This conductor joins the outgoing end of a 600 A fuse to its cable lug, one per pole: 1,500 a year. Keep it near 2.5 A/mm² or below; the air is at 40 °C.

Datum: the top of an insulating base, midway between its two M8 holes at x = ±14. The base ends at x = -35.

- Fuse blade: 57 long (x), 50.8 high, 6.35 thick, centred on x = 0, z = 80. Its contact face is at y = 33 and the fuse lies on the lower-y side. An M10 bolt at z = 45 pulls a clamp against it.
- Only class R fuses may fit. Their blade has a notch 13.5 mm wide, open at the bottom, with its round end centred at z = 63.
- Lug: flat underside, from x = -116 to -44, M12 bolt at x = -62, y = 0. It has a hole 8.5 mm across and 7 deep at x = -99, so that it can be kept from turning.
- Barriers at y = -47.5 and 89.5.

The fuse needs an upright face and the lug a flat one, so one strip of copper with a single bend does both and saves a joint. It is laser cut from 6 mm ETP copper, bent at 8 mm inside radius and silver plated for the contact faces.

The foot is 50 mm wide: 600 A / 300 mm² = 2 A/mm². The tightest section with the full current is beside the clamp bolt's 11 mm hole, where 41 x 6 = 246 mm² carries 2.4 A/mm².

The upright is 52 mm wide and ends at z = 107, just above the fuse blade, so the blade is backed over its full height. The foot runs out to x = -116 to lie under the lug's full length.

Two 8 mm holes are reamed for pressed pins. The pin at z = 63 enters the class R notch; a plain blade would land on it and sit 12 mm too high. The pin at x = -99 enters the lug, which a single M12 bolt would let turn.

The part in build123d (millimetres):

```python
"""Load terminal. A pin in its pad refuses a fuse without the class R notch; another in its foot keeps the lug from turning.
Drawn with y up and z toward the fuse; the origin is at x = 0, y = 39, z = 42 of the brief."""

from build123d import *

AXIS_Z = 147
COPPER = 6
COPPER_R = 8
BAR_W = 50
DECK_Z = 105
BOLT_XS = (-14, 14)
FUSE_L = 340
FUSE_BLADE_L = 57
FUSE_Z = 185
PAD_W = 52
CLAMP_Z = 150
DOWEL = 8
REJECT_Z = 168
HINGE_PAD_X = 105
LOAD_X = HINGE_PAD_X - FUSE_L + FUSE_BLADE_L
LUG_X = LOAD_X - 62
LUG_BACK = -54
LUG_BODY = 34
LUG_SCREW_X = LUG_BACK + LUG_BODY / 2
UPRIGHT = Rot(90, 0, 0)
CUT = Mode.SUBTRACT


def outline(*corners, mode=Mode.ADD):
    """A closed outline; a third number rounds that corner."""
    with BuildSketch() as shape:
        Polygon(*[corner[:2] for corner in corners], align=None)
        for x, y, *radius in corners:
            if radius:
                fillet(shape.vertices().sort_by_distance((x, y, 0))[0], radius[0])
    add(shape.sketch, mode=mode)


def holes(d, points):
    with Locations(*points):
        Circle(d / 2, mode=CUT)


def edge(x, y, heading):
    """A place on the edge of a flat sheet; its y points off the sheet."""
    return Location((x, y, 0), heading - 90)


def fold(place, width, t, r, angle=90):
    """Bends the sheet at an edge, and gives the place where the leg begins."""
    centre = t + r if angle > 0 else -r
    with BuildSketch(place * Pos(0, 0, t / 2) * UPRIGHT) as section:
        Rectangle(width, t)
    revolve(section.sketch, Axis((0, 0, centre), (angle, 0, 0)).located(place), abs(angle))
    return place * Pos(0, 0, centre) * Rot(angle, 0, 0) * Pos(0, 0, -centre)


def terminal_foot(x, width, ends, more=()):
    """Folds the foot below an upright whose origin is AXIS_Z - DECK_Z above the foot's underside."""
    place = fold(edge(x, DECK_Z - AXIS_Z + COPPER + COPPER_R, 270), width, COPPER, COPPER_R)
    with BuildSketch(place) as foot:
        outline((-ends[0], 0), (-ends[1], 0), (-ends[1], BAR_W, 3), (-ends[0], BAR_W, 3))
        holes(9, [(bolt, BAR_W / 2) for bolt in BOLT_XS])
        for d, along in more:
            holes(d, [(-along, BAR_W / 2)])
    extrude(foot.sketch, COPPER)


def fuse_pad():
    low, top = DECK_Z - AXIS_Z + COPPER + COPPER_R, FUSE_Z - AXIS_Z + 27
    outline((-PAD_W / 2, low), (PAD_W / 2, low), (PAD_W / 2, top, 4), (-PAD_W / 2, top, 4))


lug = LUG_X - LOAD_X
with BuildPart() as terminal:
    with BuildSketch():
        fuse_pad()
        holes(11, [(0, CLAMP_Z - AXIS_Z)])
        holes(DOWEL, [(0, REJECT_Z - AXIS_Z)])
    extrude(amount=COPPER)
    terminal_foot(0, PAD_W, (lug + LUG_BACK, PAD_W / 2), [(13.5, lug), (DOWEL, lug + LUG_SCREW_X)])

result = terminal.part
```
